Twelve coils of a three-phase servo motor, one every 30°, must be joined on top of the winding, and this part keeps the joining leads apart and carries the outgoing plug header. Sizes are in mm from the top of the insulating fence it stands on, which is 151.4 inside and 154.2 outside with a notch 4.2 wide and 2.2 deep at 270°; each phase's four coils stand 90° apart, starting at 60°, 90° and 120°, and the last ones, at 330°, 0° and 30°, meet in a star. Leads are 3.6 over their sleeves; the header has contacts at R55.5, R61.2 and R66.9 on the 45° line, two 2.94 holes at R49.2 and R73.2, and a 4.8 thick foot under a wall 11.5 up, and a 2.5 sensor lead with its plug already on rises at R72.6 on the 180° line. The winding may reach 145 °C, and we build 30,000 motors a year.

Crimps of different phases must never touch, so each phase gets a circular lane of its own and the star a fourth. The first three lie at the header's contact radii, 5.7 mm apart, and the star's at 72.6 mm.

PPS-GF40 bears 145 °C and moulds the lanes in one shot. The walls are 1.2 mm thick at the top, which leaves 4.5 mm for a 3.6 mm lead, and meet the 1.5 mm floor in 0.7 mm radii. Windows 3.8 mm wide let the coil ends come up straight into their lanes.

The ring is 6 mm high. With the header's 4.8 mm foot that makes 10.8 mm under the 11.5 mm wall.

A spigot 151.2 mm across drops 1.5 mm into the fence, and a 4 mm key in its notch sets the angle. Two pillars end in 3 mm pegs, a press fit in the header's holes. The sensor lead's notch is open to the rim, because its plug couldn't be threaded through a hole.

The part in FreeCAD (millimetres):

```python
"""Connection ring."""

import FreeCAD as App
import Part
from FreeCAD import Vector
from math import cos, degrees, radians, sin, tan

DRAFT_OUT = 1
DRAFT_IN = 2
LEAD_IN, SMALL_EDGE = 0.5, 0.3
FENCE_R = 75.4
FENCE_T = 2
LANE_R, LANE_PITCH, LANE_WALL, LANE_FLOOR, LANE_H, LANE_FILLET = 55.5, 5.7, 1.2, 1.5, 6, 0.7
PHASES = (("#c0281e", 60, 2), ("#e8e8e8", 90, 1), ("#202020", 120, 0))  # U, V, W: sleeve, first tooth and lane
STAR_TEETH, STAR_LANE, COIL_WINDOW, RING_KEY = (-30, 0, 30), 3, (32, 3.8), (4, 2)
HEADER_ANGLE = 45
HEADER_PEG = (3, 4)
PEG_PITCH = 24
SENSED_TOOTH = 180
SENSOR_LEAD_D = 2.5
LANES = [LANE_R + k * LANE_PITCH for k in range(4)]


def polar(r, angle):
    return Vector(r * cos(radians(angle)), r * sin(radians(angle)), 0)


def slope(angle):
    return tan(radians(angle))


SENSOR_WAY = polar(LANES[STAR_LANE], SENSED_TOOTH)
HEADER_PLACE = App.Placement(polar(LANES[1], HEADER_ANGLE), App.Rotation(Vector(0, 0, 1), HEADER_ANGLE))


def outline(corners):
    """A closed wire through corners (x, y) or (x, y, radius)."""
    points = [Vector(c[0], c[1], 0) for c in corners]
    bends = []
    for i, corner in enumerate(corners):
        p = points[i]
        if len(corner) < 3:
            bends.append((p, None, p))
            continue
        radius = corner[2]
        before = (points[i - 1] - p).normalize()
        after = (points[(i + 1) % len(points)] - p).normalize()
        angle = before.getAngle(after) / 2
        inward = (before + after).normalize()
        reach = radius / tan(angle)
        bends.append((p + before * reach, p + inward * (radius / sin(angle) - radius), p + after * reach))
    edges = []
    for i, (start, middle, end) in enumerate(bends):
        edges.append(Part.LineSegment(bends[i - 1][2], start).toShape())
        if middle is not None:
            edges.append(Part.Arc(start, middle, end).toShape())
    return Part.Wire(edges)


def section(*corners):
    """Half of a round piece, through corners (radius, z), ready to revolve about z."""
    return Part.Face(outline(corners)).rotated(Vector(0, 0, 0), Vector(1, 0, 0), 90)


def core_pin(d, depth, angle=DRAFT_IN):
    """The tapered hole that a die's pin leaves, from z = 0 down."""
    return Part.makeCone(d / 2 - depth * slope(angle), d / 2, depth, Vector(0, 0, -depth))


RING_WINDOWS = [(LANES[lane], first + 90 * k, degrees(COIL_WINDOW[0] / LANES[lane])) for _, first, lane in PHASES for k in range(4)]
RING_WINDOWS += [(LANES[STAR_LANE], STAR_TEETH[1], STAR_TEETH[2] - STAR_TEETH[0])]
RING_RIM, RING_SPIGOT = FENCE_R + FENCE_T, (FENCE_R - 0.8, FENCE_R + 0.2, 1.5)


def peg_of(d, height):
    """A peg on z = 0 with a lead-in."""
    shank = Part.makeCylinder(d / 2, height - LEAD_IN)
    return shank.fuse(Part.makeCone(d / 2, d / 2 - LEAD_IN, LEAD_IN, Vector(0, 0, height - LEAD_IN)))


def arc_slot(r, middle, span, width):
    """A round-ended slot along an arc about the origin."""
    a, b, w = middle - span / 2, middle + span / 2, width / 2
    return Part.Face(Part.Wire([
        Part.Arc(polar(r + w, a), polar(r + w, middle), polar(r + w, b)).toShape(),
        Part.Arc(polar(r + w, b), polar(r, b) + polar(w, b + 90), polar(r - w, b)).toShape(),
        Part.Arc(polar(r - w, b), polar(r - w, middle), polar(r - w, a)).toShape(),
        Part.Arc(polar(r - w, a), polar(r, a) + polar(w, a - 90), polar(r + w, a)).toShape(),
    ]))


def slot(a, b, radius):
    """The wire of a straight slot between the centres a and b of its ends."""
    along = (b - a).normalize() * radius
    side = Vector(-along.y, along.x, 0)
    return Part.Wire([
        Part.LineSegment(a + side, b + side).toShape(),
        Part.Arc(b + side, b + along, b - side).toShape(),
        Part.LineSegment(b - side, a - side).toShape(),
        Part.Arc(a - side, a - along, a + side).toShape(),
    ])


def pillar_outline(z):
    """The drafted pillar's outline at height z."""
    inset = z * slope(DRAFT_OUT)
    x, y, radius = 6 / 2 - inset, 4.6 / 2 - inset, 0.8 - inset
    wire = outline([(x, -y, radius), (x, y, radius), (-x, y, radius), (-x, -y, radius)])
    return wire.translated(Vector(0, 0, z))


def on_header(shape, x, z=0, turn=0):
    """A copy of shape at x, z in the header's frame, turned about its x axis."""
    place = HEADER_PLACE * App.Placement(Vector(x, 0, z), App.Rotation(Vector(1, 0, 0), turn))
    return shape.transformed(place.toMatrix())


walls, half, lean = [r - LANE_PITCH / 2 for r in (*LANES, LANES[-1] + LANE_PITCH)], LANE_WALL / 2, 0.08
comb = [c for r in reversed(walls) for c in ((r + half + lean, LANE_FLOOR, LANE_FILLET), (r + half, LANE_H), (r - half, LANE_H), (r - half - lean, LANE_FLOOR, LANE_FILLET))]
inner, outer, deep = RING_SPIGOT

# floor, walls between the lanes, and the spigot and key that enter the insulator's fence
ring = section((comb[-1][0], 0), (inner, 0, LANE_FILLET), (inner, -deep), (outer - SMALL_EDGE, -deep), (outer, SMALL_EDGE - deep), (outer, 0),
               (RING_RIM, 0), (RING_RIM, LANE_FLOOR), *comb[:-1], comb[-1][:2]).revolve(Vector(0, 0, 0), Vector(0, 0, 1), 360)
key = Part.makeBox(RING_KEY[0], FENCE_T + 0.4, RING_KEY[1], Vector(-RING_KEY[0] / 2, 0.2 - RING_RIM, -RING_KEY[1]))
ring = ring.fuse(key).removeSplitter()

# windows through which the coils' ends come up
reach = LANE_FLOOR + LANE_FILLET
windows = [arc_slot(r, middle, span, COIL_WINDOW[1]).translated(Vector(0, 0, -reach)).extrude(Vector(0, 0, 2 * reach))
           for r, middle, span in RING_WINDOWS]
ring = ring.cut(windows)

# notch, open to the rim, into which the thermistor's lead is laid with its plug on
notch_r = (SENSOR_LEAD_D + 0.6) / 2
notch_end = polar(RING_RIM, SENSED_TOOTH) * 2 - SENSOR_WAY
notch = slot(notch_end, SENSOR_WAY, notch_r)
notch_top = slot(notch_end, SENSOR_WAY, notch_r + LANE_H * slope(DRAFT_OUT)).translated(Vector(0, 0, LANE_H))
ring = ring.cut(Part.makeLoft([notch, notch_top], True, True))
ring = ring.cut(Part.Face(notch).extrude(Vector(0, 0, -deep)))

# two cored pillars with pegs for the header; the outer one rises from within the floor
for x, foot in ((-PEG_PITCH / 2 + 0.6, 0), (PEG_PITCH / 2 - 0.6, LANE_FLOOR / 2)):
    pillar = Part.makeLoft([pillar_outline(foot), pillar_outline(LANE_H)], True, True)
    ring = ring.fuse(on_header(pillar, x))
ring = ring.removeSplitter()
for x in (-PEG_PITCH / 2, PEG_PITCH / 2):
    ring = ring.fuse(on_header(peg_of(*HEADER_PEG), x, LANE_H))
for x in (-(PEG_PITCH - 1.2) / 2, (PEG_PITCH - 1.2) / 2):
    ring = ring.cut(on_header(core_pin(2, LANE_H - LANE_FLOOR), x, turn=180))

result = ring.removeSplitter()
Part.show(result)
```
